At the foot of each leg of a drone's spray fork we need a small crossbar that holds two nozzles, 80,000 a year.

Datum: the middle of the leg's underside, x along the bar, z up. The leg measures 22 mm along x and 24 mm across, its two end faces along x and its underside taper by 1° from the middle to both edges, and it has a pilot hole for a 4.2 mm screw up its middle. The nozzles belong at x = -92 and x = +62, their seats 28 mm below the datum. A nozzle has a 26 mm collar that sits on top and an M12 stem that goes down through the seat; a cap screwed on from below wants 10 mm to grip, and bears on the bar's underside with a rim 33.2 mm inside and 37.2 mm outside.

The bar must not turn on the leg. Twigs, and hands changing nozzles, push with up to 50 N at either nozzle. It is always wet with pesticide.

There is one screw, and one screw doesn't stop a bar from turning. So two ears, 6 mm high and 22.1 mm apart, reach up on either side of the leg and stop it. Draft matters here as much as play: with 0.2 mm of play a side and 1° of draft on both ears and leg, the bar could turn about 3°, which is 5 mm at the far nozzle. The same draft would make a low ridge of the leg's underside and of the bar's top, and on these the bar could rock 2° either way about x. So the bar's outside has only 0.25° of draft, and I ask the leg's designer to bring its end faces and underside down from 1° to 0.25° too. At the ears' edges, 10 mm from the middle, that leaves 0.05 + 2 x 10 x tan 0.25° = 0.14 mm a side. The bar can then turn 0.8° either way, which is 1.3 mm at the far nozzle, and rock 0.5°. On a leg that keeps its 1° it would turn 1.5°, or 2.5 mm, and rock 1.25°.

From the leg the bar slopes down both ways to its seats, each with a 12.4 mm hole for the stem and 10 mm deep for the cap. It is 20 mm wide and 194 mm long.

The caps need that length. An end 13 mm past its nozzle's middle would carry the collar, but its corners would lie 16.4 mm out, just inside the cap's rim at 16.6 mm. The cap would then bear only on the side toward the leg and pull the nozzle crooked. So each end reaches 20 mm past its nozzle's middle, and its underside is flat to 18 mm. The rim crosses the side walls less than 17 mm out, so it bears on them on both sides of the nozzle.

I mould it in glass-filled nylon, which the sprays don't corrode. Solid it would sink and warp, so it is a channel, open below: side walls of about 2 mm, end walls of about 2.6 mm, and a roof of 2.6 mm at the seats and 3 mm under the leg. An open channel also drains.

The longer side decides the strength. 50 N x 92 mm = 4.6 N m at the middle, where the channel is 19 mm deep, gives about 14 MPa. The mould opens across the bar, and one slide from below forms the channel and the holes. Each half is only 10 mm deep, so the bar leaves it at 0.25° if the steel is polished along the draw. The steel between the ears starts too wide and is ground down until they fit moulded legs.

The part in CadQuery (millimetres):

```python
"""Fork bar."""

import math
import cadquery as cq

CLEAR_L = 4.6


def tan(a):
    return math.tan(math.radians(a))


def span(x0, x1, y0, y1):
    return [(x0, y0), (x1, y0), (x1, y1), (x0, y1)]


def sketch(points, r=0, inset=0, plane="XY", origin=(0, 0, 0)):
    """A polygon with corners of radius r (or a point's own third number), moved in by inset."""
    flat = [cq.Vector(p[0], p[1], 0) for p in points]
    turn = math.copysign(1, sum(a.cross(b).z for a, b in zip(flat, flat[1:] + flat[:1])))
    bends = []
    for k, p in enumerate(flat):
        into, out = (p - flat[k - 1]).normalized(), (flat[(k + 1) % len(flat)] - p).normalized()
        p = p + cq.Vector(0, 0, 1).cross(into + out) * (turn * inset / (1 + into.dot(out)))
        radius = points[k][2] if len(points[k]) > 2 else r
        if not radius:
            bends.append([(p.x, p.y)])
            continue
        radius = max(radius - inset * math.copysign(1, turn * into.cross(out).z), 0.3)
        half = into.getAngle(out) / 2
        crown = p + (out - into).normalized() * (radius / math.cos(half) - radius)
        start, end = p - into * (radius * math.tan(half)), p + out * (radius * math.tan(half))
        bends.append([(v.x, v.y) for v in (start, crown, end)])
    outline = cq.Workplane(plane, origin=origin).moveTo(*bends[0][0])
    for k, bend in enumerate(bends):
        if k:
            outline = outline.lineTo(*bend[0])
        if len(bend) == 3:
            outline = outline.threePointArc(bend[1], bend[2])
    return outline.close().val()


STEM = 11
LANCE_W = 20
BAR_NOZZLES = (-92, 62)
BAR_END = -28
NOZZLE_GRIP = 10


def hollow(x0, x1, width, z0, z1):
    """A cored room, narrowing from its mouth at z0."""
    mouth = span(x0, x1, -width / 2 + 1.9, width / 2 - 1.9)
    wires = [sketch(mouth, 1.8, abs(z - z0) * tan(0.6), origin=(0, 0, z)) for z in (z0, z1)]
    return cq.Workplane(obj=cq.Solid.makeLoft(wires, True))


(a, b), end = BAR_NOZZLES, BAR_END - NOZZLE_GRIP

# The ends reach 20 past their nozzles for the caps' rims; close ears and little draft hold the bar square on the leg
profile = [
    (a - 20, BAR_END), (-45, BAR_END, 8), (-15, 1), (-14.5, 6, 1),
    (-STEM - 0.05, 6, 1), (-STEM - 0.05, 0, 0), (STEM + 0.05, 0, 0), (STEM + 0.05, 6, 1),
    (14.5, 6, 1), (15, 1), (40, BAR_END, 8), (b + 20, BAR_END),
    (b + 20, end), (b - 20, end), (32, end - 3, 6), (6, -19, 6),
    (-8, -19, 6), (-36, end - 8, 8), (a + 20, end), (a - 20, end),
]
sections = [
    sketch(profile, 2, abs(y) * tan(0.25), "XZ", (0, y, 0))
    for y in (LANCE_W / 2, 0, -LANCE_W / 2)
]
bar = cq.Workplane(obj=cq.Solid.makeLoft(sections, True))

channel = (
    cq.Workplane("XZ")
    .polyline([
        (a - 20, -60), (a - 20, BAR_END - 2.6), (-43, BAR_END - 2.6), (-14, -3),
        (14, -3), (38, BAR_END - 2.6), (b + 20, BAR_END - 2.6), (b + 20, -60),
    ])
    .close()
    .extrude(12, both=True)
    .intersect(hollow(a - 17.5, b + 17.5, LANCE_W, -48, 0))
)
screw_hole = cq.Workplane("XY", origin=(0, 0, -6)).circle(CLEAR_L / 2).extrude(7)
nozzle_holes = (
    cq.Workplane("XY", origin=(0, 0, BAR_END - 6))
    .pushPoints([(x, 0) for x in BAR_NOZZLES])
    .circle(12.4 / 2)
    .extrude(7)
)

result = bar.cut(channel).cut(screw_hole).cut(nozzle_holes)
```
